A lifting column rises through the deck of a machine cabinet. This is the rear half of the removable cover round it; it must come off with the column standing.

Origin on the column's axis, x across, y negative to the rear.
- It drops into a deck opening 708 wide that ends at y = -510. The other half meets it at y = 0.
- A rubber ring round the column must stay clear: radius 150, with a tongue from x = -149 to -11 that reaches y = -243, its corners of radius 39. It is a safety edge, which stops the lift when pressed. It does not rise with the column: the lift's fixed uprights carry it, and stand on the cabinet's floor.
- The frame beneath has M5 threads at (±342, -20) and M6 at (±230, -430) and (±300, -430).
- A 0.3 kg sensor takes two M4 screws at (±39, -425). Its lead, in a grommet for a hole of 12, passes at (0, -340).
- The M5 heads must lie flush.
- 150 a year, indoors.

Because the column stays in place, the plate is open at its front edge, and lifts out and away to the rear. It measures 706 × 508.5, which leaves 1 mm at the deck's opening and half of the 1 mm seam to the other cover.

The cut-out follows the rubber ring at 3 mm, tongue included, so only small dirt falls through. A gap of 0.5 mm would keep out more, but is too tight: from the floor to the deck the welded frame may be out by about 2 mm, and the rubber by nearly 1, so the plate could press the ring and stop the lift. At 3 mm all round, the cut-out has a radius of 153, and a tongue from x = -152 to -8 that reaches y = -246, its corners of radius 42. A laser cuts such an outline as easily as a straight edge, and needs no tool at 150 a year. The other cover goes round the same ring, so its designer is asked for the same radius of 153.

Thickness comes from the screws. A flush M5 head needs a countersink about 3 mm deep, which would break through 2 mm sheet. At 5 mm there is still 2 mm of straight hole under it, and the sensor's M4 holes get 5 mm of thread with no nuts below.

S235 plate, powder coated, is cheap and stays flat. Four plain 6.6 holes take the rear M6 screws.

The model, in OpenSCAD:

```openscad
// Rear deck plate.

$fn = 96;
eps = 0.3;

DECK = 5;
DECK_WINDOW = 708;
DECK_REAR = -510;
LIDAR_Y = -425;
LIDAR_LEAD_Y = -340;
DISC_D = 250;
DECK_GAP = 3;
EDGE_WIDTH = 22;
EDGE_GAP = 3;  // round the safety edge: the welded frame may be out by 2, and the rubber by nearly 1
TRACK_AT = [-80, -166];
LUG = [88, 104];
LUG_R = 14;
CLEARANCE = [[3, 3.4], [4, 4.5], [5, 5.5], [6, 6.6], [8, 9], [10, 11], [12, 13.5]];  // ISO 273
SUNK = 0.2;  // a countersunk head under its face

DECK_SEAM = 1;
DECK_BOLTS = [for (side = [-1, 1], x = [230, 300]) [side * x, -430]];
PLATE_SCREWS = [for (side = [-1, 1]) [side * 342, -20]];
LIDAR_SCREWS = [[-39, LIDAR_Y], [39, LIDAR_Y]];

module holes(places, d) {
    for (p = places)
        translate([p.x, p.y, -eps])
            cylinder(d = d, h = DECK + 2 * eps);
}

module countersunk(places, m) {
    r = lookup(m, CLEARANCE) / 2;
    sink = 2.24 * m + 2 * SUNK;
    for (p = places)
        translate(p)
            rotate_extrude()
                polygon([
                    [0, -eps],
                    [r, -eps],
                    [r, DECK + r - sink / 2],
                    [sink / 2 + eps, DECK + eps],
                    [0, DECK + eps]
                ]);
}

module disc_outline(grow = 0) {
    half = LUG.x / 2 + grow;
    r = LUG_R + grow;
    end = TRACK_AT.y - LUG.y / 2 - grow;

    circle(DISC_D / 2 + grow, $fn = 360);
    hull() {
        translate([TRACK_AT.x - half, -1])
            square([2 * half, 1]);
        for (side = [-1, 1])
            translate([TRACK_AT.x + side * (half - r), end + r])
                circle(r, $fn = 180);
    }
}

module blank() {
    far = DECK_REAR + DECK_SEAM;
    x = DECK_WINDOW - 2 * DECK_SEAM;
    y = abs(far) - DECK_SEAM / 2;
    linear_extrude(DECK)
        translate([0, (far - DECK_SEAM / 2) / 2])
            offset(r = 3)
                square([x - 6, y - 6], center = true);
}

difference() {
    blank();
    translate([0, 0, -eps])
        linear_extrude(DECK + 2 * eps)
            disc_outline(DECK_GAP + EDGE_WIDTH + EDGE_GAP);
    holes(DECK_BOLTS, lookup(6, CLEARANCE));
    holes([[0, LIDAR_LEAD_Y]], 12);
    countersunk(PLATE_SCREWS, 5);
    holes(LIDAR_SCREWS, 4);  // M4 thread
}
```
